Air at up to 8 bar drives this piston both ways in a 15 mm anodised bore, and it passes up to 141 N to a rod. Measured from the cylinder's floor, the end flange lies 8.4 mm up, and the piston must travel 4 mm between the two, striking them as its end stops. Air enters through the bore wall between 0.1 and 1.18 mm above the floor, and again just under the flange; neither inlet may be shut off or cross the seal. The rod stands on the piston's top with a shoulder 3.9 mm across and an M3 stud 4.2 mm long; thread locker holds the stud and seals its thread against the air. It works in grease at 5 to 60 °C, three cycles a second, and 3,000 are needed a year.

Height follows from the stroke: 8.4 − 4 = 4.4 mm. I turn it from 6061-T6 bar, which keeps the moving mass low, and cut rim, groove and thread in one chucking so that they run true to each other.

A 12 × 1.5 O-ring sits in a groove with a 12.4 mm root, squeezed 13% in the bore. The groove is 1.8 mm wide and starts 1.2 mm above the underside, so at the bottom of the stroke it stays just above the air inlet. The 14.9 mm rim leaves 0.05 mm all round.

Bosses 7.5 mm across, 0.5 mm high below and 0.7 mm above, meet the floor and the flange. They keep the rest of each face clear, so air can spread over it at the start of a stroke. The M3 thread runs right through, and its mouth is broken by only 0.1 mm to leave the rod's shoulder a face to sit on.

CAD program (FreeCAD, mm):

```python
"""Piston."""

import FreeCAD as App
import Part
from FreeCAD import Vector

BREAK = 0.2  # broken edges of the rim
M3 = (3, 0.5)
PISTON_H = 4.4
PISTON_D = 14.9
BOSS_D, FLOOR_BOSS_H, ROD_BOSS_H = 7.5, 0.5, 0.7  # the end stops
PISTON_GROOVE = (12.4, 1.8)
PISTON_GROOVE_Z = (FLOOR_BOSS_H + PISTON_H - ROD_BOSS_H) / 2
PISTON_MOUTH = 0.1  # leaves the rod's shoulder its face

rim, boss, low, top = PISTON_D / 2, BOSS_D / 2, FLOOR_BOSS_H, PISTON_H - ROD_BOSS_H
bore = M3[0] / 2
groove = PISTON_GROOVE[0] / 2
groove_low = PISTON_GROOVE_Z - PISTON_GROOVE[1] / 2
groove_top = PISTON_GROOVE_Z + PISTON_GROOVE[1] / 2

# half section: radius, height
points = [
    (bore, 0), (boss, 0), (boss, low), (rim - BREAK, low), (rim, low + BREAK),
    (rim, groove_low), (groove, groove_low), (groove, groove_top), (rim, groove_top),
    (rim, top - BREAK), (rim - BREAK, top), (boss, top), (boss, PISTON_H),
    (bore + PISTON_MOUTH, PISTON_H), (bore, PISTON_H - PISTON_MOUTH), (bore, 0),
]
profile = Part.Face(Part.makePolygon([Vector(r, 0, z) for r, z in points]))
piston = profile.revolve(Vector(0, 0, 0), Vector(0, 0, 1), 360)

result = piston
Part.show(result)
```
